- Closes the second stage of a rotary vane vacuum pump, carries its oil pump and holds the valve that shuts off the oil at rest.
- Datum: shaft axis and the stage's end face; x sideways, y up.
- In front: iron stator, 118 x 152 mm, bore 104 mm centred at (0, -8). The rotor runs against this plate with 0.06 mm of total end play.
- Four M8 tie bolts at (±49, 66) and (±40, -60).
- Dowels, 6 mm, fixed in the oil pump behind, at (10, -68) and (0, 53); they pass on into the stator.
- Shaft 25 mm, borne elsewhere, with a 25 x 35 x 7 mm lip seal facing the oil pump.
- Oil pump screws: M5 at (±31, 24) and (±23, -48).
- Oil way at (-6, -68): 6 mm ball, with a 2.3 N spring that bears on the stator. It must stay shut against 1.3 bar and open below 2 bar.
- Oil from 12 to 80 °C; 2,400 a year.

The front face is a sealing wall for the rotor, so it has to stay flat and grow with the stator. Grey iron does both and runs well against oiled steel. I sand cast the plate to the stator's outline, mill and bore it, and grind both faces.

It is 18 mm thick. The valve needs most of that: a 7.5 mm pocket, 12.8 mm deep from the front, with 5.2 mm left for the seat. A 4.5 mm seat with 2.3 N opens at 2.3 / 15.9 mm² = 1.4 bar, between the two limits.

The lip seal sits in a 35 mm bore, 7.5 mm deep from the rear, with a lead-in chamfer. The shaft passes through a 26 mm hole and can't touch, since its bearing is elsewhere.

Dowel holes are reamed to 6.02 mm so that the plate slips over pins fixed in its neighbour. The tie bolts have 9 mm holes, so only the dowels locate it.

The part in build123d (millimetres):

```python
"""End plate."""

from collections import namedtuple
from math import radians, sqrt, tan
from build123d import *

CUT = Mode.SUBTRACT
FRONT = (0, 0, -1)
BACK = (0, 0, 1)
SIDES, DRILL_POINT, LEAD_SLOPE = (1, -1), 0.3, tan(radians(30))
Hole = namedtuple("Hole", "name how places out d depth pitch through lead", defaults=(0, False, 0))


def pairs(*places):
    """Each place and its mirror image across the pump's middle."""
    return [(s * x, *rest) for x, *rest in places for s in SIDES]


def level(z, places):
    return [(x, y, z) for x, y in places]


BEARING_D = 25
END_L = 18
INNER_SEAL_D = 35
SEAL_L = 7
STACK_X, STACK_TOP, STACK_BOTTOM, STACK_SADDLE = 59, 76, -76, 65
STACK_OUTLINE = [(18, STACK_BOTTOM), (25, -70), (50, -70), (50, -47), (STACK_X, -25), (STACK_X, 7), (56, 17), (56, 47), (STACK_X, 56), (STACK_X, STACK_TOP), (39, STACK_TOP), (37, STACK_SADDLE)]
TIE_BOLTS = pairs((49, 66), (40, -60))
TAIL_DOWELS = [(10, -68), (0, 53)]
DOWEL_SLIP = 6.02
HOUSING_SCREWS = pairs((31, 24), (23, -48))
DISTRIBUTOR = (-6, -68)
DISTRIBUTOR_SEAT = 4.5
BALL_D = 6
BALL_DEPTH = 10.8


def drill(holes):
    """Cuts holes into the piece in work; a tap drill runs on three pitches, a reamer's drill 1 mm."""
    tools = []
    for h in holes:
        r, pilot, run_on = h.d / 2, (h.d - (h.pitch or 0.2)) / 2, h.depth + (3 * h.pitch or 1)
        end = [(0, -h.depth - DRILL_POINT * h.d * (h.how == "drill" and not h.through))]
        if h.how in ("tap", "ream") and not h.through:
            end = [(pilot, -h.depth), (pilot, -run_on), (0, -run_on - DRILL_POINT * 2 * pilot * (h.d <= 10))]
        mouth = [(r + LEAD_SLOPE * h.lead, 0), (r, -h.lead)] if h.lead else [(r, 0)]
        tool = Solid.revolve(half_section([(0, 0), *mouth, (r, -h.depth), *end]), 360, Axis.Z)
        tools += [Plane(p, z_dir=h.out).location * tool for p in h.places]
    add(tools, mode=CUT)


def half_section(profile):
    """The half section of a round piece, from its (radius, height) corners."""
    return Face(Wire.make_polygon([(r, 0, z) for r, z in profile]))


def symmetric(right):
    return Face(Wire.make_polygon([*right, *[(-x, y) for x, y in right[::-1]]]))


def stack_casting(length, stock=0):
    """The outline that stators and plates share, drafted from a parting at half their length."""
    with BuildPart() as part:
        with BuildSketch(Plane.XY.offset(length / 2)) as outline:
            add(symmetric(STACK_OUTLINE))
            fillet(outline.vertices().filter_by(lambda v: abs(v.X) > 45), 9)
            fillet(outline.vertices().filter_by(lambda v: abs(v.X) < 45), 4)
        extrude(amount=length / 2 + stock, both=True, taper=1)
    return part.part


def tie_holes(length):
    return Hole("Tie bolts", "drill", level(length, TIE_BOLTS), BACK, 9, length, through=True)


def ball_valve(name, place, seat, face, length):
    mouth, out = level(face, [place]), BACK if face else FRONT
    return [Hole(f"{name} seat", "drill", mouth, out, seat, length, through=True), Hole(f"{name} pocket", "flat", mouth, out, 7.5, BALL_DEPTH + sqrt(BALL_D**2 - seat**2) / 2)]


TAIL_SEAT = SEAL_L + 0.5
END_HOLES = [
    tie_holes(END_L),
    Hole("Dowels", "ream", level(END_L, TAIL_DOWELS), BACK, DOWEL_SLIP, END_L, through=True),
    Hole("Seat of the seal that keeps the oil pump from the second stage", "bore", [(0, 0, END_L)], BACK, INNER_SEAL_D, TAIL_SEAT, lead=1),
    Hole("Room for the rotor's tail", "mill", [(0, 0, END_L - TAIL_SEAT)], BACK, BEARING_D + 1, END_L - TAIL_SEAT, through=True),
    Hole("Oil pump screws", "tap", level(END_L, HOUSING_SCREWS), BACK, 5, 10, 0.8),
    *ball_valve("Distributor", DISTRIBUTOR, DISTRIBUTOR_SEAT, 0, END_L),
]

with BuildPart() as part:
    add(stack_casting(END_L))
    drill(END_HOLES)

result = part.part
```
